Job: seal the flange of a snap-in cabinet fan against the painted wall, to IP54.

All positions are from the centre of the cut-out.
- Cut-out 92 to 92.5 mm square. The fan's tray, 91.6 mm square with 3 mm corners, passes through it and may sit 0.45 mm off centre.
- Flange: 110.1 mm square, corners 3.4 mm.
- Four round pads, 5 mm across and 1.5 mm high, stand on the flange on a 99 mm square. Each has a cone at its root, 6.2 mm across at the flange and 0.6 mm high, which may sink into the seal. Screws may pass through them, and water must not follow.
- The latches hold flange and wall 1.8 to 2.1 mm apart, and should carry no more than 60 N from the seal.
- It must stay on the flange during handling and fitting.
- −5 to +60 °C, indoors; 50,000 needed yearly.

The latches' 60 N sets the width. Covering the whole flange would take about 3,500 mm² of foam, which pushes 87 N even at 25% squeeze. A frame from 92.4 to 99 mm square, with an ear round each pad, has 1,500 mm² and pushes 37 N at that squeeze; at the smallest gap, 40%, that grows to 60 N in plain proportion, and closed-cell foam stiffens as its air is squeezed, so I expect about 70 N. That is some 10 N too much for the latches. Before the gasket is made, the 25 kPa foam must give way to a softer closed-cell EPDM of at most 15 kPa at 25%: it pushes 22 N at that squeeze, and 45 N at the smallest gap even if the push doubles.

The foam is to be closed-cell EPDM of at most 15 kPa at 25%, 3 mm thick, so the given gap squeezes it by 30 to 40%. Its adhesive back holds it on the flange.

The sides are 3.3 mm wide, and 2.8 mm still lie on the sheet when the tray sits off centre in the largest hole. The ears have a 5.5 mm radius, which leaves 3 mm of foam round each pad, also toward the cut-out's corner. A steel-rule die cuts webs of that width cleanly, and the frame comes out in one piece with no joint to leak.

The part in FreeCAD (millimetres):

```python
"""Gasket."""

import math

import FreeCAD as App
import Part
from FreeCAD import Vector

CUT_OUT = 92
FIX_PITCH = 99
FIX_PAD = 5
GASKET_OUT, GASKET_IN, GASKET_IN_R, EAR_R = 99, CUT_OUT + 0.4, 2, 5.5  # its ears seal round the wall screws
GASKET_T = 3  # free; 1.8 to 2.1 when latched in sheet of 1.2, 1.5, 2 or 2.4


def gasket_corners():
    """The outer edge, as x, y and radius of each corner."""
    near, far = FIX_PITCH / 2 - EAR_R, FIX_PITCH / 2 + EAR_R
    side = [(GASKET_OUT / 2, near, 1), (far, near, EAR_R - 1.5)]
    ear = [*side, (far, far, EAR_R), *[(y, x, r) for x, y, r in side[::-1]]]
    half = ear + [(-y, x, r) for x, y, r in ear]
    return half + [(-x, -y, r) for x, y, r in half]


def rounded_prism(corners, height):
    """A prism on a right-angled outline, given as x, y and radius of each corner."""
    points = [Vector(x, y, 0) for x, y, r in corners]
    arcs = []
    for i, (x, y, r) in enumerate(corners):
        p = points[i]
        back = (points[i - 1] - p).normalize()
        ahead = (points[(i + 1) % len(points)] - p).normalize()
        middle = p + (back + ahead) * (r * (1 - math.sqrt(0.5)))
        arcs.append((p + back * r, middle, p + ahead * r))
    edges = []
    for i, (start, middle, end) in enumerate(arcs):
        edges.append(Part.Arc(start, middle, end).toShape())
        edges.append(Part.LineSegment(end, arcs[(i + 1) % len(arcs)][0]).toShape())
    return Part.Face(Part.Wire(edges)).extrude(Vector(0, 0, height))


gasket = rounded_prism(gasket_corners(), GASKET_T)

h = GASKET_IN / 2
opening = rounded_prism([(x, y, GASKET_IN_R) for x, y in [(-h, -h), (h, -h), (h, h), (-h, h)]], GASKET_T)
holes = [
    Part.makeCylinder(FIX_PAD / 2, GASKET_T, Vector(x, y, 0))
    for x in (-FIX_PITCH / 2, FIX_PITCH / 2)
    for y in (-FIX_PITCH / 2, FIX_PITCH / 2)
]
gasket = gasket.cut([opening, *holes])

result = gasket
Part.show(result)
```
